- Last gear of a toy car's drive: turns the wheel shaft at up to 530 rpm, with 14 mN m at most.
- Datum: car's mid-plane; s outward along the shaft, in mm.
- Driven by a 10-tooth pinion: module 0.4, 20 degrees, profile shift +0.3, centre distance 7.6. Reduction 2.8 to 1.
- The pinion's teeth are free from s 12.7, where a larger gear ends, to s 15.8.
- Shaft: ⌀3 steel, knurled here. The gear must not slip or creep on it.
- Cover: inner face at s 15.9, with a ⌀5.3 recess to s 16.7; 6.1 radius round the shaft. The gear stops the shaft against this recess when the owner pulls the wheel off, with up to 27 N.
- Greased, indoors. 400,000 a year.

A reduction of 2.8 from 10 teeth makes 28 teeth. The pinion's shift is balanced by −0.3 here, which keeps the centre distance at 7.6 mm. The tip diameter is 11.8 mm and clears the cover.

The tooth force is 14 / 5.6 = 2.5 N. The face is 2.8 mm wide, nearly all that the pinion offers, and the tooth roots are round. Moulded acetal carries this and runs well in grease.

A hub 5 mm across stands 0.9 mm out of the face. It lengthens the grip on the shaft to 3.3 mm, between the bore's lead-ins, and runs against the recess with 0.1 mm of end play, so the pull on the wheel ends there and not on the teeth. The bore is 0.04 mm under the shaft's size, and the knurl bites into it; the press is still to be tested at 27 N.

A ring in the other face is sunk 0.2 mm. The gates sit in it, so their marks touch nothing and no tooth is gated.

The part in CadQuery (millimetres):

```python
"""Output gear. Its inner face lies on z = 0, which is s 12.9; +z points outward along the shaft."""

import math
import cadquery as cq

SHAFT_D = 3
MODULE = 0.4  # a pinion of module 0.3 leaves only a thin rim round its bore
PRESSURE_ANGLE, SHIFT, BACKLASH = 20, 0.3, 0.05
STAGES = [(9, 27), (9, 27), (10, 28)]
ROOT_FILLET = 0.16  # the height of the round between two teeth of a wheel; half of it on a pinion
WEB_R0, WEB_R1, WEB_SINK = 2, 4, 0.2  # a sunk ring in each wheel's face takes the gates' marks
PRESS = 0.04
OUTPUT_X0, OUTPUT_X1, OUTPUT_HUB_X, OUTPUT_HUB_D = 12.9, 15.7, 16.6, 5


def polar(r, angle):
    return r * math.cos(math.radians(angle)), r * math.sin(math.radians(angle))


def turned(*points):
    """A body of revolution about z through (radius, z) points."""
    return cq.Workplane("XZ").polyline(points).close().revolve(360, (0, 0, 0), (0, 1, 0))


def teeth(count, shift):
    """A spur gear's outline, with a tooth on +x; each flank is the arc through three points of its involute, and each root is round."""
    r, angle = MODULE * count / 2, math.radians(PRESSURE_ANGLE)
    base, root, tip = r * math.cos(angle), r - MODULE * (1.25 - shift), r + MODULE * (1 + shift)
    foot = root + ROOT_FILLET / (2 if shift > 0 else 1)
    middle = (foot + tip) / 2

    def half(at):
        roll = math.acos(min(base / at, 1))
        return math.degrees((MODULE * (math.pi / 2 + 2 * shift * math.tan(angle)) - BACKLASH) / (2 * r) + math.tan(angle) - angle - math.tan(roll) + roll)

    outline = cq.Workplane("XY").moveTo(*polar(foot, -half(foot)))
    for k in range(count):
        a = 360 * k / count
        outline = (
            outline.threePointArc(polar(middle, a - half(middle)), polar(tip, a - half(tip)))
            .lineTo(*polar(tip, a + half(tip)))
            .threePointArc(polar(middle, a + half(middle)), polar(foot, a + half(foot)))
            .threePointArc(polar(root, 360 * (k + 0.5) / count), polar(foot, 360 * (k + 1) / count - half(foot)))
        )
    return outline.close()


def bore(d, z0, z1, lead=0.12):
    """A through bore with a lead-in at each end."""
    return turned((0, z0), (d / 2 + lead, z0), (d / 2, z0 + lead), (d / 2, z1 - lead), (d / 2 + lead, z1), (0, z1))


def web():
    """The sunk ring in a wheel's face."""
    return turned((WEB_R0 - WEB_SINK, 0), (WEB_R0, WEB_SINK), (WEB_R1, WEB_SINK), (WEB_R1 + WEB_SINK, 0))


def make_output_gear():
    hub = cq.Workplane("XY").circle(OUTPUT_HUB_D / 2).extrude(OUTPUT_HUB_X - OUTPUT_X0)
    return (
        teeth(STAGES[2][1], -SHIFT)
        .extrude(OUTPUT_X1 - OUTPUT_X0)
        .union(hub)
        .cut(web())
        .cut(bore(SHAFT_D - PRESS, 0, OUTPUT_HUB_X - OUTPUT_X0, 0.2))
    )


result = make_output_gear()
```
